Each of the eight stator poles in a stepper motor needs a winding; four in series make a phase. Take the pole along +x from the motor axis, and z from the stack's front face.

- Pole with its insulation: 8.9 mm wide, stack 64.5 long, with insulating crowns 1.35 high at both ends.
- Radial room: from a tab at 21.0 to the insulated slot back at 25.4.
- Sideways: neighbours sit at 45°, so stay inside the 22.5° line.
- Access only through a slot mouth 2.3 mm wide.
- At least 80 ampere-turns at 5 A; four in series under 0.42 ohm.
- Both ends must pass a board 6.6 to 7.6 mm behind the stack, through 1.05 mm holes at (21.5, 1.5) and (24.2, 8.3).
- Winding up to 115 °C. 240,000 a year.

Seventeen turns at 5 A give 85 ampere-turns. In 0.8 mm wire, one coil is about 17 x 165 mm = 2.8 m long and has 0.098 ohm, so four have 0.39. The current density is 10 A/mm², which is high, so the coil is dipped in varnish and baked to pass its heat to the iron. Class 180 enamel leaves room above 115 °C.

A needle lays the copper straight onto the pole, since a finished coil won't pass a 2.3 mm mouth. The turns lie in five layers over four levels, 0.87 mm apart, which with the start wire just fills the radial room. The outermost layer stays about 0.5 mm inside the 22.5° line.

The wire steps to the next level in one corner of each turn, at a stack end, so the sides in the slot lie straight and parallel. Both ends finish on the rear side, 8.4 mm behind the stack, and stand 0.8 mm out of the board for soldering.

CAD program (CadQuery, mm):

```python
"""Coil."""

from math import cos, radians, sin, tan
import cadquery as cq

SHEET = 0.5
STATOR_SHEETS = 129  # the die counts sheets to a height within 0.25
STACK = STATOR_SHEETS * SHEET
POLE_W = 6.5
YOKE = 26.6
LINER, LINER_L, LINER_DRAFT = 0.9, 32, 0.5
LINER_TAPER = LINER_L * tan(radians(LINER_DRAFT))
PAD_H = 1.35
WIRE, WIRE_PITCH, WIRE_BEND, WIRE_EASE = 0.8, 0.87, 1.6, 0.25  # grade 2 enamelled copper, class 180, 10 A/mm2
TURNS, LEVELS = 17, 4  # four coils in series with their lead give 0.4 ohm, about 2.1 mH and 3.2 N m at 5 A
COIL_SIDE = POLE_W / 2 + LINER + LINER_TAPER + WIRE / 2
COIL_IN = YOKE - LINER - LINER_TAPER - WIRE / 2 - (LEVELS - 1) * WIRE_PITCH
COIL_START = (COIL_IN - WIRE_PITCH, 1.5)
COIL_FINISH = (COIL_IN + 2 * WIRE_PITCH, COIL_SIDE + 4 * WIRE_PITCH)  # third level of the fifth layer
WIRE_END = 8.4  # behind the stack
FRONT = (0, 0, -1)


def coil_path():
    """Corners of the wire round the pole on +x, and the bend radius at each. z = 0 is the stack's front.

    The wire steps to the next level in one corner of each turn: at the rear in even layers, at the front in odd ones.
    """
    def corner(step, side, rear, side_layer, end_layer):
        rise = PAD_H + WIRE / 2 + end_layer * WIRE_PITCH
        at = (COIL_IN + step * WIRE_PITCH, side * (COIL_SIDE + side_layer * WIRE_PITCH), STACK + rise if rear else -rise)
        return at, WIRE_BEND + min(side_layer, end_layer) * WIRE_PITCH

    corners = [((*COIL_START, STACK + PAD_H + WIRE / 2), WIRE_BEND), corner(0, -1, True, 0, 0), corner(0, -1, False, 0, 0)]
    for layer in range(TURNS // (LEVELS - 1)):
        side, rear = (-1, True) if layer % 2 else (1, False)
        steps = range(LEVELS)[::-1] if layer % 2 else range(LEVELS)
        for step, onward in zip(steps, steps[1:]):
            corners += [corner(step, side, rear, layer, layer), corner(step, side, not rear, layer, layer),
                        corner(onward, -side, not rear, layer, layer), corner(onward, -side, rear, layer, layer)]
        corners += [corner(steps[-1], side, rear, layer, layer), corner(steps[-1], side, not rear, layer, layer + 1)]
    corners = corners[:4 * TURNS]
    return [(*COIL_START, STACK + WIRE_END), *[at for at, _ in corners], (*COIL_FINISH, STACK + WIRE_END)], [r for _, r in corners]


points, radii = coil_path()
points, across = [cq.Vector(*p) for p in points], cq.Vector(1, 0, 0)
path = []
here = points[0]
for before, corner, after, r in zip(points, points[1:], points[2:], radii):
    way_in, way_out = (cq.Vector(0, leg.y, leg.z).normalized() for leg in (corner - before, after - corner))
    step = across * (corner.x - before.x)
    arc = [corner + way_in * (r * (sin(radians(a)) - 1)) + way_out * (r * (1 - cos(radians(a)))) - step * (1 - a / 90)
           for a in range(0, 91, 15)]
    if step.Length:
        arc = [arc[0] - way_in * WIRE_EASE, *arc[1:-1], arc[-1] + way_out * WIRE_EASE]
        bend = cq.Edge.makeSpline(arc, tangents=[way_in, way_out], scale=False)
    else:
        bend = cq.Edge.makeThreePointArc(*arc[::3])
    path += [cq.Edge.makeLine(here, arc[0]), bend]
    here = arc[-1]
path.append(cq.Edge.makeLine(here, points[-1]))

result = (
    cq.Workplane(cq.Plane(origin=points[0], xDir=(1, 0, 0), normal=FRONT))
    .circle(WIRE / 2)
    .sweep(cq.Wire.assembleEdges(path), transition="transformed")
)
```
